A gimbal camera hangs between two side housings. One holds a motor, the other only a bearing, so the camera pulls to one side about the roll axis. A stack of four of these plates in the empty housing evens it out.
- Imbalance: about 2,900 g·mm, to be brought under 600.
- The housing's floor is 59 mm from the roll axis, and the stack builds outward from it.
- Room: 47.5 mm across and 10 mm deep, screw heads included.
- A 10 mm shaft end stands in the middle. An arm fills the side beyond x = 9 mm from the shaft's axis.
- Two M2 threads in the floor, 4 mm deep, at (2.5, ±18).
- 800 plates a year.

The room is shallow, so density decides. In stainless 304, 1.5 mm thick, a plate of 847 mm² weighs 10 g. Four make 40 g in a stack 6 mm high, whose middle is 62 mm from the roll axis: 2,480 g·mm, which leaves about 400. Aluminium would need a stack about 16 mm high, and there are only 10.

The outline is a disc of 22.3 mm radius, cut off at x = 7 to stay 2 mm clear of the arm. An eye of 8.5 mm radius, open toward the arm, passes the shaft.

Two 2.4 mm holes take M2 x 10 screws: 6 mm through the stack and 4 mm into the floor. Four equal plates also allow trimming, since leaving the outermost out changes the balance by about 640 g·mm. The shape is flat, so it is laser-cut from sheet and tumbled.

CAD program (CadQuery, mm):

```python
"""Balance plate, one of four stacked in the empty side housing. Origin on the shaft's axis, in the face toward the housing's floor; x points to the arm.

The DRIVER_ sizes are shared with the circuit board in the motor's housing, which has the same outline.
"""

import cadquery as cq

CLEAR = {2: 2.4, 2.5: 2.9, 3: 3.4, 4: 4.5}
CAN_D = 51
DRIVER_R = 22.3
DRIVER_EYE = 8.5
DRIVER_CUT = 7
DRIVER_HOLES = [(2.5, -18), (2.5, 18)]
WEIGHT_T = 1.5

thickness = WEIGHT_T

result = (
    cq.Workplane("XY")
    .circle(DRIVER_R)
    .circle(DRIVER_EYE)
    .extrude(thickness)
    .cut(cq.Workplane("XY").box(CAN_D, CAN_D, thickness, centered=(False, True, False)).translate((DRIVER_CUT, 0, 0)))
    .cut(cq.Workplane("XY").box(CAN_D, 2 * DRIVER_EYE, thickness, centered=(False, True, False)))
    .cut(cq.Workplane("XY").pushPoints(DRIVER_HOLES).circle(CLEAR[2] / 2).extrude(thickness))
)
```
